This cover closes the front of a six-pole, 240 V terminal block, 20,000 a year. The datum is its seam with the carrier, at the block's centre, level with the undersides of the contact bars. Bars 5.8 wide lie at x = ±7.2, ±32.4 and ±46.8. Round each, a cage 10.6 wide and 8 deep, centred on the seam, moves between z = -4.9 and 7.95; its floor is 2 thick and stops 0.2 under the bar when shut. Screw heads, 7 across, sit at z = 9.2 to 11 and can push up with 1,000 N. Wires of 22 to 12 AWG enter from the front and must only get under the bar; the test finger must not touch metal. Soldered joints reach z = -12.5, with coil wires below. Carrier tongues 1.2 x 12 stand 4.5 out at x = 0 and ±39.6. Two 2.9 mm screws, 9.5 long, come from behind at x = ±19.8, z = 7, through the carrier's rear wall, which is 2 thick and whose inside lies 5.8 behind the seam.

Guiding the wire is the main task. Each mouth, 12.6 x 6.3, narrows over 3 mm to a throat 4.6 x 2.7 whose top is level with the bar's underside. A 12 AWG wire passes, a finger does not, and a shut cage leaves only 0.5 uncovered, too little for 22 AWG.

The material is PA6-GF30 V0, with 2.2 walls. The seam halves the pockets and screw wells, so a straight-pull mould is enough. The roof over the screw heads is 2.8 thick: 1,000 N on 17 mm² is 59 MPa, bearable as a mistake.

Below the mouths the face steps forward over a 45 degree ledge to a skirt that hides the joints and coil wires. Barriers stand 7 out between the phases. Grooves take the tongues with 0.1 of play, and two 6.2 bosses with 2.4 pilots take the screws. Raised loops mark which two poles share a coil.

CAD program (CadQuery, mm):

```python
"""Terminal housing."""

from math import cos, radians, sqrt, tan
import cadquery as cq

DRAFT, FINE_DRAFT, PLAY, CORNER = 1, 0.6, 0.1, 0.5
BLOCK_L, BLOCK_H, BLOCK_TOP, EDGE_R = 116.5, 38, 14, 1
FACE, SKIRT, LEDGE_Z, WALL = 8, 12.5, -9.5, 2.2
PAIR_PITCH, POLE_PITCH = 39.6, 14.4
PAIRS = [-PAIR_PITCH, 0, PAIR_PITCH]
POLES = [x + side * POLE_PITCH / 2 for x in PAIRS for side in (-1, 1)]
BAYS = [-PAIR_PITCH / 2, PAIR_PITCH / 2]
MOUTH_W, MOUTH_H, MOUTH_DEPTH = 12.6, 6.3, 3
THROAT_W, THROAT_H = 4.6, 2.7
RECESS_W, RECESS_H, RECESS_Z, RECESS_DEPTH = 9, 4.8, 9.2, 2.8
BARRIER_T, BARRIER_H, BARRIER_Z, BARRIER_OUT, BARRIER_R = 2.5, 16, 0.2, 7, 2
LOOP_PITCH, LOOP_Z, LOOP_LINE, LOOP_OUT = 4.2, 3.8, 0.6, 0.3
BAR_T = 1
BAR_BEND = 0.8
CAGE_W, CAGE_L, CAGE_T, CAGE_BEND = 10.6, 8, 2, 1
OPENING = 2.9
THREAD = 3.5
SHANK = 8.2
HEAD_D = 7
HEAD_H = 1.8
WELL = 4.4
WEB, FLOOR_T, CRADLE, POCKET_ROOF, CORING = 2, 2.5, 30, 8.2, 3.2
HEAD_Z = BAR_T + SHANK
POCKET_W, POCKET_DEPTH, POCKET_FLOOR = CAGE_W + 4 * PLAY, CAGE_L / 2 + 2 * PLAY, -OPENING - CAGE_T - 3 * PLAY
BAR_BACK = CAGE_L / 2 + BAR_BEND + BAR_T
KEY_T, KEY_L, KEY_H, KEY_SLOPE = 1.2, 12, 4.5, 2
BOSS_D, BOSS_Z, BOSS_PILOT = 6.2, 7, 2.4
BLOCK_SCREW = (2.9, 9.5, 5.5, 2.4)


def rounded(width, height, radius=CORNER):
    """A centred rectangle with rounded corners."""
    return cq.Sketch().rect(width, height).vertices().fillet(radius)


def cells(depth):
    # A block round the two clamps of each phase, cored between their screws' heads
    low, high = POCKET_FLOOR - FLOOR_T, BLOCK_TOP - WEB / 2
    blocks = (
        cq.Workplane("XZ")
        .pushPoints([(x, (low + high) / 2) for x in PAIRS])
        .placeSketch(rounded(POLE_PITCH + POCKET_W + 2 * WEB, high - low))
        .extrude(depth, taper=-DRAFT)
    )
    coring = (
        cq.Workplane("XZ")
        .pushPoints([(x, (BLOCK_TOP - WALL + HEAD_Z) / 2) for x in PAIRS])
        .placeSketch(rounded(CORING, BLOCK_TOP - WALL - HEAD_Z))
        .extrude(POCKET_DEPTH, taper=DRAFT)
    )
    return blocks.cut(coring)


def clamp_room():
    # The rooms of a cage and of its screw's captive head, and the screwdriver's well; the seam halves them
    r, slope = CAGE_BEND + CAGE_T, tan(radians(CRADLE))
    rise = r - OPENING - CAGE_T - (r + PLAY) / cos(radians(CRADLE)) + (r + (POCKET_W - CAGE_W) / 2) * slope - POCKET_FLOOR
    side = POCKET_W / 2
    flat = side - rise / slope
    pocket = (
        cq.Sketch()
        .polygon([
            (-flat, POCKET_FLOOR),
            (flat, POCKET_FLOOR),
            (side, POCKET_FLOOR + rise),  # the cradle, on which the cage's bends land
            (side, POCKET_ROOF),
            (-side, POCKET_ROOF),
            (-side, POCKET_FLOOR + rise),
            (-flat, POCKET_FLOOR),
        ])
        .vertices()
        .fillet(CORNER / 2)
    )
    room = cq.Workplane("XZ").placeSketch(pocket).extrude(POCKET_DEPTH, taper=DRAFT)
    head = (
        cq.Workplane("XZ", origin=(0, 0, HEAD_Z + HEAD_H / 2))
        .placeSketch(rounded(HEAD_D + 6 * PLAY, HEAD_H + 4 * PLAY, CORNER / 2))
        .extrude(POCKET_DEPTH, taper=DRAFT)
    )
    room = room.union(head)
    for d, low, high in ((THREAD + 4 * PLAY, 0, HEAD_Z), (WELL, HEAD_Z, BLOCK_TOP)):
        room = room.union(cq.Workplane("XY", origin=(0, 0, low)).circle(d / 2).extrude(high - low))
    return room


def entry():
    # A mouth that funnels down to its throat
    mouth = rounded(MOUTH_W, MOUTH_H)
    throat = rounded(THROAT_W, THROAT_H)
    funnel = (
        cq.Workplane("XZ", origin=(0, -FACE, 0))
        .placeSketch(mouth, throat.moved(cq.Location(cq.Vector(0, -THROAT_H / 2, -MOUTH_DEPTH))))
        .loft()
    )
    passage = cq.Workplane("XZ", origin=(0, 0, -THROAT_H / 2)).placeSketch(throat).extrude(FACE - MOUTH_DEPTH)
    return funnel.union(passage)


def keys(play):
    # A tongue between the two cages of each phase leads the housing on and laps the seam
    return (
        cq.Workplane("XZ")
        .pushPoints([(x, 0) for x in PAIRS])
        .rect(KEY_T + 2 * play, KEY_L + 2 * play)
        .extrude(KEY_H + 2 * play, taper=KEY_SLOPE)
    )


def coil():
    # Four raised loops link the two ends of each coil
    outer, inner = (LOOP_PITCH + LOOP_LINE) / 2, (LOOP_PITCH - LOOP_LINE) / 2
    valley = sqrt(outer**2 - (LOOP_PITCH / 2) ** 2)
    centres = [i * LOOP_PITCH for i in (-1.5, -0.5, 0.5, 1.5)]
    outline = cq.Workplane("XZ", origin=(0, -FACE, LOOP_Z)).moveTo(centres[0] - outer, 0)
    for x in centres[:-1]:
        outline = outline.threePointArc((x, outer), (x + LOOP_PITCH / 2, valley))
    outline = outline.threePointArc((centres[-1], outer), (centres[-1] + outer, 0))
    for x in reversed(centres):
        outline = outline.lineTo(x + inner, 0).threePointArc((x, inner), (x - inner, 0))
    return outline.close().extrude(LOOP_OUT)


def on_rim(edge):
    """Whether an edge lies on the outside of the shell, at its sides or top, off the seam."""
    c = edge.Center()
    return c.y < -PLAY and (abs(c.x) > BLOCK_L / 2 - EDGE_R or c.z > BLOCK_TOP - EDGE_R)


housing = (
    cq.Workplane("XZ")
    .center(0, BLOCK_TOP - BLOCK_H / 2)
    .rect(BLOCK_L, BLOCK_H)
    .extrude(SKIRT, taper=DRAFT)
)
# the face steps back over a 45 degree ledge
step = (
    cq.Workplane("YZ")
    .polyline([(-FACE, BLOCK_TOP), (-SKIRT, BLOCK_TOP), (-SKIRT, LEDGE_Z - SKIRT + FACE), (-FACE, LEDGE_Z)])
    .close()
    .extrude(BLOCK_L, both=True)
)
housing = housing.cut(step).faces(">Y").shell(-WALL, kind="intersection")
housing = housing.edges().filter(on_rim).fillet(EDGE_R)

housing = housing.union(cells(FACE - WALL))
room, funnel = clamp_room(), entry()
for x in POLES:
    housing = housing.cut(room.translate((x, 0, 0))).cut(funnel.translate((x, 0, 0)))
housing = housing.cut(keys(PLAY))

recesses = (
    cq.Workplane("ZX", origin=(0, -FACE, 0))
    .pushPoints([(RECESS_Z, x) for x in PAIRS])
    .placeSketch(rounded(RECESS_H, RECESS_W))
    .extrude(RECESS_DEPTH, taper=DRAFT)
)
housing = housing.cut(recesses)

# barriers between the phases
barriers = (
    cq.Workplane("XZ", origin=(0, -FACE, 0))
    .pushPoints([(x, BARRIER_Z) for x in BAYS])
    .rect(BARRIER_T, BARRIER_H)
    .extrude(BARRIER_OUT, taper=DRAFT)
)
housing = housing.union(barriers)
housing = housing.faces("<Y").edges("|X").fillet(BARRIER_R)
housing = housing.faces("<Y").edges("|Z").fillet(CORNER)

loops = coil()
for x in PAIRS:
    housing = housing.union(loops.translate((x, 0, 0)))

# screw bosses
seats = cq.Workplane("XZ", origin=(0, BAR_BACK, 0)).pushPoints([(x, BOSS_Z) for x in BAYS])
housing = housing.union(seats.circle(BOSS_D / 2).extrude(BAR_BACK + FACE - WALL, taper=-FINE_DRAFT))
pilots = (
    cq.Workplane("XZ", origin=(0, BAR_BACK, 0))
    .pushPoints([(x, BOSS_Z) for x in BAYS])
    .circle(BOSS_PILOT / 2)
    .extrude(BLOCK_SCREW[1])
)
housing = housing.cut(pilots)

result = housing
```
